Turning the knob of a pressure reducing valve has to compress its spring. The part wanted here travels along the spindle without turning and pushes the spring down.

The spindle has an M10 x 1.5 left-hand thread. Its 16 mm collar stops the part at the top and a 12 mm washer at the bottom. The two stops are 27 mm apart, and 15 mm of travel is needed.

The housing round it has a bore of at least 31.8 mm with four ribs at 90°, up to 3 mm wide, their tips on a 28 mm circle. The spring is 27 mm outside and 19 mm inside. It seats 4 mm below the part's top face and pushes with up to 700 N. The greased thread passes on about 0.5 N·m. Dry but vented space. 100,000 a year.

The stops settle the height: 27 − 15 = 12 mm. The upper 4 mm is a plate of 31.2 mm diameter that carries the spring. The lower 8 mm is a spigot, 18.4 mm across, which centres the spring and gives the thread its length without taking up any more of the spring's room.

Four grooves in the plate's edge, 3.3 mm wide, run on the housing's ribs with 0.15 mm a side. At about 15 mm radius, 0.5 N·m is 33 N, so even one rib could hold it.

Plate, grooves and spigot all lie along one pressing direction, so the blank is sintered steel and needs only its bore finished and tapped. Zinc plating protects it in the vented space.

The model, in OpenSCAD:

```openscad
// Spring nut.

$fn = 96;

M10 = [10, 1.5]; // spindle, left-handed
GUIDE_R = 14;
GUIDE_W = 3;
GUIDES = 4;
NUT_PLATE = 4;
NUT_H = 12;
SPRING_OD = 27;
WIRE = 4;
SPRING_SPIGOT = SPRING_OD / 2 - WIRE - 0.3;
bore = M10[0];

spigot = NUT_H - NUT_PLATE;
eps = 0.01;

module guides() {
    for (i = [0 : GUIDES - 1])
        rotate(180 / GUIDES + i * 360 / GUIDES)
            translate([GUIDE_R + 1.8, 0, spigot - eps])
                linear_extrude(NUT_PLATE + 2 * eps)
                    offset(r = 0.4) offset(delta = -0.4)
                        square([4, GUIDE_W + 0.3], center = true);
}

difference() {
    union() {
        translate([0, 0, spigot])
            cylinder(h = NUT_PLATE, r = 15.6);
        cylinder(h = spigot + eps, r = SPRING_SPIGOT);
    }
    guides();
    translate([0, 0, -eps])
        cylinder(h = NUT_H + 2 * eps, d = bore);
}
```
